Two of these posts carry the steering cranks of a radio-controlled truck and hold its upper deck above the base plate. Heights count from the plate's top face. The foot stands in a hexagonal rim, 7.16 mm across flats and 1.8 mm high; the deck rests on the top at 41.3 mm. Between them a brass sleeve with a 5 mm bore turns on the post from 4.5 to 41 mm, on a flange 11 mm across. M3 screws come through plate and deck and reach about 5 mm into the post from each end. When a wheel hits a kerb, steering rods pull sideways with up to 42 N at 30 mm and 37 N at 15 mm. Dust gets in. The yearly number is 100,000.

The post is both a pivot and a spacer, so its length has to outlast the sleeve's. It is 41.3 mm long and the sleeve ends at 41: screwing the deck down clamps the post and leaves the crank free.

The shank is 4.9 mm for the 5 mm bore. With both ends held, the two pulls together bend it by at most about 530 N mm, or 46 MPa. Plain cold-heading steel is ample, and zinc keeps rust off the pivot.

The foot is a hexagon 7 mm across flats and 4.4 mm high. It fits the rim, so the post cannot turn while either screw is tightened. Its upper face, 0.1 mm under the sleeve, is the shoulder that carries the crank.

Both ends are tapped M3 with 6.5 mm of thread. The foot is upset from wire and trimmed to its hexagon; turning from 8 mm bar would cut away most of the metal along the shank.

CAD program (FreeCAD, mm):

```python
"""Steering post. Here z counts from the plate's underside, so the foot stands at z = 3, the plate's top face."""

import FreeCAD as App
import Part
from FreeCAD import Vector
from math import cos, radians, sin, tan

SCREW = 3
TAP_DRILL = 2.5  # M3
PLATE_T = 3
POST_AF = 7
CONE = 1 / tan(radians(59))  # a drill point's height over its radius
SLEEVE_Z = (7.5, 44)
POST_TOP = 44.3


def tapped(at, into, depth, drilled):
    """A blind M3 hole with the drill's point."""
    r = TAP_DRILL / 2
    thread = Part.makeCylinder(SCREW / 2, depth, at, into)
    drill = Part.makeCylinder(r, drilled, at, into)
    point = Part.makeCone(r, 0, r * CONE, at + into * drilled, into)
    return drill.fuse(point).fuse(thread)


TAP_DEPTH = 6.5
TAP_DRILLED = 8
FOOT_TOP = SLEEVE_Z[0] - 0.1
CHAMFER = 0.3

# hexagonal foot, its corners turned down to a radius of 4
corner = POST_AF / 2 / cos(radians(30))
points = [Vector(corner * cos(radians(60 * i)), corner * sin(radians(60 * i)), PLATE_T) for i in range(6)]
hexagon = Part.Face(Part.makePolygon(points + points[:1]))
foot = hexagon.extrude(Vector(0, 0, FOOT_TOP - PLATE_T))
# the cylinder's seam is turned to a flat, clear of the corners
turned = Part.makeCylinder(4, FOOT_TOP - PLATE_T, Vector(0, 0, PLATE_T))
turned.rotate(Vector(0, 0, 0), Vector(0, 0, 1), 90)
foot = foot.common(turned)

# round shank with a chamfered top
shank = Part.makeCylinder(2.45, POST_TOP - CHAMFER - FOOT_TOP, Vector(0, 0, FOOT_TOP))
tip = Part.makeCone(2.45, 2.15, CHAMFER, Vector(0, 0, POST_TOP - CHAMFER))
post = foot.fuse(shank).fuse(tip)

post = post.cut(tapped(Vector(0, 0, PLATE_T), Vector(0, 0, 1), TAP_DEPTH, TAP_DRILLED))
post = post.cut(tapped(Vector(0, 0, POST_TOP), Vector(0, 0, -1), TAP_DEPTH, TAP_DRILLED))

result = post
Part.show(result)
```
